- Covers one half of the space under a drone's rotor motor, keeping knocks and spray off its leads and hose. A second half meets it at y = 0; this one covers +y.
- Datum: where the arm tube's axis meets the rotor's. x runs outward along the arm, z up.
- The motor mount's flank is at y = 31, with M4 threads at x = ±16, z = 35.
- The fixed motor base is 148 mm across, from z = 58 to 66.5. Above z = 68 a 152 mm bell spins.
- The 50 mm arm tube, leads and hose enter from -x. Inside, their loops reach x = 82 and y = 61.
- A 30 mm post leaves downward at x = 10, and an 11 mm hose at x = 47, with a 4 mm lead beside it at y = 8.
- The motor draws its cooling air from this space, through vents in its base.
- Water must drain. 40,000 a year.

Two screws hold a shell that has to clear loops of hose, so it is a rounded bowl 2.5 mm thick, in injection-moulded PA6-GF30. It is widest around tube height, reaching x = 103, and narrows to a small floor at z = -53.

The rim stops at z = 66, 2 mm under the spinning bell, and stands at least 2.3 mm off the fixed base. The side toward the arm is open from z = -29 to 40 for tube, leads, hose and the motor's cooling air. Half-openings of 31 and 22 mm on the parting fit round the post and round hose and lead, and let water out.

Hollow wells run in from the outer wall to the mount's flank. Each ends in a 3 mm floor with a 4.5 mm hole, so the M4 screws clamp solid plastic and their heads lie sunk. Everything draws along y, so the mould needs no slides.

The part in FreeCAD (millimetres):

```python
"""Motor guard twin."""

import math

import FreeCAD as App
import Part
from FreeCAD import Vector

UP = Vector(0, 0, 1)
LEFT = Vector(0, -1, 0)
WALL = 2.5  # moulded shells
DRAFT = 1
MOUNT_W = 62
GUARD = [(70, -79, 79, 79), (50, -79, 85, 80), (30, -78, 97, 81), (5, -76, 103, 80), (-20, -68, 97, 72), (-40, -51, 81, 56), (-53, -31, 64, 38)]
GUARD_TOP, GUARD_SCREWS, BUMPER_Y = 66, [(-16, 35), (16, 35)], 103
POST_X = 10
POST_D = 30
VALVE_X = 47


def peg(at, along, d, length, draft=0):
    """A round boss or pin that narrows by its draft."""
    if not draft:
        return Part.makeCylinder(d / 2, length, Vector(*at), along)
    return Part.makeCone(d / 2, d / 2 - length * math.tan(math.radians(draft)), length, Vector(*at), along)


def evened(rows, count):
    """Rows at even steps, on curves that pass through the given ones without overshooting them."""
    rates = [[(v - u) / (b[0] - a[0]) for u, v in zip(a, b)] for a, b in zip(rows, rows[1:])]
    slopes = [rates[0], *([2 * u * v / (u + v) if u * v > 0 else 0 for u, v in zip(a, b)] for a, b in zip(rates, rates[1:])), rates[-1]]
    steps = []
    for k in range(count + 1):
        at = rows[0][0] + (rows[-1][0] - rows[0][0]) * k / count
        i = max(j for j in range(len(rates)) if (at - rows[j][0]) * (rows[-1][0] - rows[0][0]) >= 0)
        span = rows[i + 1][0] - rows[i][0]
        t = (at - rows[i][0]) / span
        steps.append([a + (b - a) * t * t * (3 - 2 * t) + span * t * (1 - t) * (m * (1 - t) - n * t) for a, b, m, n in zip(rows[i], rows[i + 1], slopes[i], slopes[i + 1])])
    return steps


def half_oval(center, rx, ry):
    """The -y half of an ellipse, closed by a line."""
    left, right, front = center - Vector(rx, 0, 0), center + Vector(rx, 0, 0), center - Vector(0, ry, 0)
    # Part.Ellipse wants the point on the longer axis first
    if rx >= ry:
        arc = Part.Ellipse(left, front, center).toShape(0, math.pi)
    else:
        arc = Part.Ellipse(front, right, center).toShape(-math.pi / 2, math.pi / 2)
    return Part.Wire([arc, Part.LineSegment(right, left).toShape()])


def half_body(rows, wall=0):
    """The -y half of a smooth body through oval rows; with wall, its room, which reaches past the parting."""
    sections, rows = [], evened(rows, 10)
    for k, (z, x0, x1, half) in enumerate(rows):
        a, b = rows[max(k - 1, 0)], rows[min(k + 1, len(rows) - 1)]
        d0, d1, dy = (wall * math.hypot(1, (b[i] - a[i]) / (b[0] - a[0])) for i in (1, 2, 3))
        past = 0.2 * wall
        center = Vector((x0 + d0 + x1 - d1) / 2, past, z)
        sections.append(half_oval(center, (x1 - d1 - x0 - d0) / 2 + 0.01, half - dy + past))
    return Part.makeLoft(sections, True, False, False, 8)


def bounds_outline(y):
    """The outline of the bounds at y, drawn in by their draft of 0.7 degrees."""
    d = -y * math.tan(math.radians(0.7))
    r = 10 + d
    s = r * math.sqrt(0.5)
    x = -46 - 10  # centres of the rounded corners
    z0, z1 = -29 + 10, 40 - 10
    sides = Part.makePolygon([
        Vector(x, y, z1 + r),
        Vector(-95 + d, y, z1 + r),
        Vector(-95 + d, y, GUARD_TOP - d),
        Vector(130 - d, y, GUARD_TOP - d),
        Vector(130 - d, y, -70 + d),
        Vector(-95 + d, y, -70 + d),
        Vector(-95 + d, y, z0 - r),
        Vector(x, y, z0 - r),
    ])
    lower = Part.Arc(Vector(x, y, z0 - r), Vector(x + s, y, z0 - s), Vector(x + r, y, z0)).toShape()
    side = Part.LineSegment(Vector(x + r, y, z0), Vector(x + r, y, z1)).toShape()
    upper = Part.Arc(Vector(x + r, y, z1), Vector(x + s, y, z1 + s), Vector(x, y, z1 + r)).toShape()
    return Part.Wire(sides.Edges + [lower, side, upper])


def guard_bounds():
    """Open at the top, and toward the arm."""
    return Part.makeLoft([bounds_outline(5), bounds_outline(-BUMPER_Y - 5)], True, True)


def guard_openings():
    return [peg((POST_X, 0, -70), UP, POST_D + 1, 26), peg((VALVE_X, 0, -70), UP, 22, 28)]


def guard_half():
    wells, floor = [(x, -MOUNT_W / 2, z) for x, z in GUARD_SCREWS], GUARD[-1][0]
    forms = []
    for wall in (0, WALL):
        above = Part.makeBox(400, 400, 200, Vector(-200, -200, 0))
        above.Placement = App.Placement(Vector(0, 0, floor + wall + 0.2), App.Rotation(UP, Vector(0, 0.02, 1)))
        forms.append(half_body(GUARD, wall).common(above))
    piece = forms[0].common(guard_bounds())
    piece = piece.cut(forms[1].cut([peg(at, LEFT, 12.5, 55, -DRAFT) for at in wells]))
    return piece.cut([
        *guard_openings(),
        *[peg((x, y - 3, z), LEFT, 8, 55, -DRAFT) for x, y, z in wells],
        *[peg(at, LEFT, 4.5, 3) for at in wells],
    ])


def make_motor_guard():
    return guard_half()


piece = make_motor_guard()

result = piece.mirror(Vector(0, 0, 0), Vector(0, 1, 0))
Part.show(result)
```
